A hoop of 5 mm steel rod shapes the back of an animal figure, and a pair of these parts, one on each side, props it up from two lengthwise 25 mm square steel tubes whose centres lie 70 mm from the figure's centre plane. Measured from the tubes' top face, the hoop's centreline is 565 mm up where it passes 85 mm from the centre plane. Each part carries about 20 N of foam hide straight down, indoors or out under that hide, and 40 are needed a year.

The load is small and runs along the part, so buckling decides. A straight 5 mm S235 rod with 565 mm free holds π² × 210,000 × 30.7 / 565² = 199 N with pinned ends, ten times the load.

It is simply cut to 589 mm. The lowest 20 mm lap the outer side of the square tube, where the rod's centre comes to 70 + 12.5 + 2.5 = 85 mm from the centre plane. The top runs about 4 mm past the hoop's centreline, so the two rods cross fully at their weld. Neither end needs a bend, a notch or a hole. Paint protects it from damp.

The model, in build123d:

```python
"""Hoop strut B, upright along z with its middle at the origin; the tubes' top face lies at z = -274.5."""

import cmath
import math
from bisect import bisect
from functools import cache
from itertools import accumulate
from build123d import *

HIND_Y = 255
TUBE = 40
SMALL_TUBE = 25
HEAVY_PLATE = 10
RAIL_TOP = 1045
CHEST_Y = 70
CAGE_ROD = 5
ROD_BEND = 14
HOOP_SIDES = (0, 25, 45, 65, 90, 115, 140, 160, 180)  # the way each flat of a hoop faces, from the top
DECK_Z = 1096
PILLOW_HIGH = 33.3
PITCH_Z = DECK_Z + HEAVY_PLATE + PILLOW_HIGH
SKULL_TOP = PITCH_Z - TUBE / 2
NECK_FRONT = -720
NECK_BACK = -390
TRUNK_ROOM = [(NECK_BACK, 297, 739, 1530, 1125, 2.1, 2.3), (-300, 328, 705, 1559, 1110, 2.1, 2.45),
              (-200, 386, 681, 1596, 1090, 2.15, 2.65), (-110, 414, 674, 1619, 1075, 2.35, 2.9), (10, 416, 668, 1622, 1075, 2.55, 2.95),
              (150, 389, 663, 1593, 1080, 2.6, 2.7), (290, 393, 670, 1581, 1100, 2.62, 2.48), (430, 397, 678, 1569, 1120, 2.65, 2.3),
              (570, 402, 708, 1570, 1135, 2.62, 2.3), (700, 407, 738, 1570, 1150, 2.6, 2.3), (860, 378, 794, 1553, 1159, 2.6, 2.3),
              (1030, 326, 830, 1534, 1150, 2.6, 2.6), (1170, 346, 827, 1529, 1090, 2.75, 3.2),
              (1300, 368, 794, 1521, 1000, 2.4, 3.7), (1410, 376, 773, 1506, 957, 2.25, 3.9), (1522.5, 362, 775, 1469, 950, 2.1, 3.8),
              (1590, 331, 793, 1431, 975, 2.1, 3.4), (1640, 283, 824, 1388, 1015, 2.1, 3), (1688, 150, 956, 1286, 1100, 2.1, 2.4)]
HEAD_ROOM = [(-1535, 45, 1082, 1180, 1115, 2.5, 3), (-1490, 80, 1076, 1206, 1115, 2.5, 3), (-1350, 118, 1070, 1218, 1125, 2.7, 3),
             (-1290, 134, 1020, 1238, 1115, 2.9, 2.8), (-1235, 163, 930, 1266, 1085, 2.7, 2.7), (-1150, 189, 898, 1346, 1075, 2.3, 2.7),
             (-1000, 209, 866, 1412, 1085, 2.3, 2.6), (-830, 222, 852, 1432, 1120, 2.2, 2.2), (NECK_FRONT, 254, 820, 1466, 1135, 2.1, 2.2)]
TRUNK_HOOPS, HEAD_HOOPS = (-300, -110, 150, 700, 860, 1030, 1300, 1522.5), (-1350, -1150, -1000, -830)
SADDLE_HOOPS = (290, 570)
GRIP = 1


@cache
def course(path):
    """A fold's path with its corners rounded off, and the length along it."""
    for _ in range(2):
        path = [path[0], *((a[0] + (b[0] - a[0]) * t, a[1] + (b[1] - a[1]) * t) for a, b in zip(path, path[1:]) for t in (0.25, 0.75)), path[-1]]
    return path, [0, *accumulate(map(math.dist, path, path[1:]))]


def relief(x, z, swells, folds):
    """How far muscles and folds raise the hide at a place of the side view."""
    high = sum(h * math.exp(-((x - cx) / rx) ** 2 - ((z - cz) / rz) ** 2) for cx, cz, rx, rz, h in swells)
    for width, h, *path in folds:
        if all(min(v) - 3 * width < at < max(v) + 3 * width for at, v in zip((x, z), zip(*path))):
            path, run = course(tuple(path))
            near = []
            for a, b, s0, s1 in zip(path, path[1:], run, run[1:]):
                t = min(1, max(0, ((x - a[0]) * (b[0] - a[0]) + (z - a[1]) * (b[1] - a[1])) / (s1 - s0) ** 2))
                near.append((math.hypot(a[0] + (b[0] - a[0]) * t - x, a[1] + (b[1] - a[1]) * t - z), s0 + (s1 - s0) * t))
            away, s = min(near)
            fade = min(1, 5 * min(s, run[-1] - s) / run[-1])
            high += h * fade * fade * (3 - 2 * fade) * math.exp(-(away / width) ** 2)
    return high


def flank(row, count, swells=(), folds=()):
    """Points at even steps down the left half of a row's outline, from the spine to the belly."""
    x, half, z0, z1, mid, above, below = row
    fine = []
    for k in range(361):
        s, c = math.sin(math.radians(k / 2)), math.cos(math.radians(k / 2))
        high, n = (z1 - mid, above) if c > 0 else (mid - z0, below)
        r = (abs(s) ** n + abs(c) ** n) ** (-1 / n)
        fine.append(complex(half * r * s, mid + high * r * c))
    run = [0, *accumulate(abs(b - a) for a, b in zip(fine, fine[1:]))]
    points = [(x, 0, z1 + relief(x, z1, swells, folds))]
    for k in range(1, count):
        i = bisect(run, s := run[-1] * k / count) - 1
        way = (fine[i + 1] - fine[i]) / (run[i + 1] - run[i])
        p = fine[i] + way * (s - run[i])
        p += way * 1j * relief(x, p.imag, swells, folds)
        points.append((x, -p.real, p.imag))
    return [*points, (x, 0, z0 - relief(x, z0, swells, folds))]


@cache
def hoop_corners(row, inset, flats=HOOP_SIDES):
    """The corners of a polygon that lies inset inside a row's outline, from the belly up the left side and over the spine."""
    outline = [complex(z, abs(y)) for _, y, z in flank(row, 180)]
    sides = [math.radians(a) for a in (*(-a for a in flats[-2:0:-1]), *flats)]
    lines = [(a, max((p * cmath.rect(1, -abs(a))).real for p in outline) - inset) for a in sides]
    return [Vector(row[0], (g * math.cos(a) - h * math.cos(b)) / math.sin(b - a), (h * math.sin(b) - g * math.sin(a)) / math.sin(b - a))
            for (a, h), (b, g) in zip([lines[-1], *lines], lines)]


def bends(path):
    """For each corner: where its arc starts, its middle, where it ends, its angle and its radius."""
    for (a, _), (b, r), (c, _) in zip(path, path[1:], path[2:]):
        u, v = (b - a).normalized(), (c - b).normalized()
        half = math.radians(u.get_angle(v)) / 2
        yield b - u * r * math.tan(half), b + (v - u).normalized() * r * (1 / math.cos(half) - 1), b + v * r * math.tan(half), math.degrees(2 * half), r


def rod_line(path):
    with BuildLine(mode=Mode.PRIVATE) as line:
        at = path[0][0]
        for start, middle, end, _, _ in bends(path):
            Line(at, start)
            ThreePointArc(start, middle, at := end)
        Line(at, path[-1][0])
    return line.wire()


def hoop_path(row, inset):
    """A hoop is bent as round as its flats allow; its ends are butt welded."""
    first, *rest = hoop_corners(row, inset)
    corners, path = [*rest, first], []
    for a, b, c in zip([corners[-1], *corners], corners, [*corners[1:], corners[0]]):
        room = min((b - a).length, (c - b).length) / 2 - CAGE_ROD
        path.append((b, max(ROD_BEND, 5 * int(room / math.tan(math.radians((b - a).get_angle(c - b)) / 2) / 5))))
    butt, gap = (corners[0] + corners[-1]) / 2, (corners[0] - corners[-1]).normalized() / 2
    return [(butt + gap, 0), *path, (butt - gap, 0)]


def hoops(room, stations, inset):
    return [(row, inset) for row in room if row[0] in stations]


ON_FOAM = CAGE_ROD / 2 - GRIP
UNDER_STRINGERS = ON_FOAM + CAGE_ROD - GRIP
TRUNK_CAGE, SADDLE_CAGE = hoops(TRUNK_ROOM, TRUNK_HOOPS, UNDER_STRINGERS), hoops(TRUNK_ROOM, SADDLE_HOOPS, UNDER_STRINGERS)
HEAD_CAGE = hoops(HEAD_ROOM, HEAD_HOOPS[:1], ON_FOAM) + hoops(HEAD_ROOM, HEAD_HOOPS[1:], UNDER_STRINGERS)
HOOPS = TRUNK_CAGE + SADDLE_CAGE + HEAD_CAGE
STRUT_LAP = 20  # most hoops stand on a pair of upright rods, which lap the outside of a tube: its y, its size and its top
STRUT_TUBES = {1: (CHEST_Y, SMALL_TUBE, RAIL_TOP), **dict.fromkeys((2, 3, 5, 6, 8, 9), (HIND_Y, TUBE, RAIL_TOP)),
               11: (0, SMALL_TUBE, SKULL_TOP), **dict.fromkeys((12, 13), (0, TUBE, SKULL_TOP + TUBE))}
STRUTS = {k: (y + (size + CAGE_ROD) / 2, top - STRUT_LAP) for k, (y, size, top) in STRUT_TUBES.items()}


@cache
def strut_length(k):
    crossings = rod_line(hoop_path(*HOOPS[k])).intersect(Plane.XZ.offset(STRUTS[k][0]))
    return round(max(v.Z for v in crossings) - STRUTS[k][1]) + 4


k = 1
length = strut_length(k)
d = CAGE_ROD

with BuildPart() as cut:
    Cylinder(d / 2, length)

result = cut.part
```
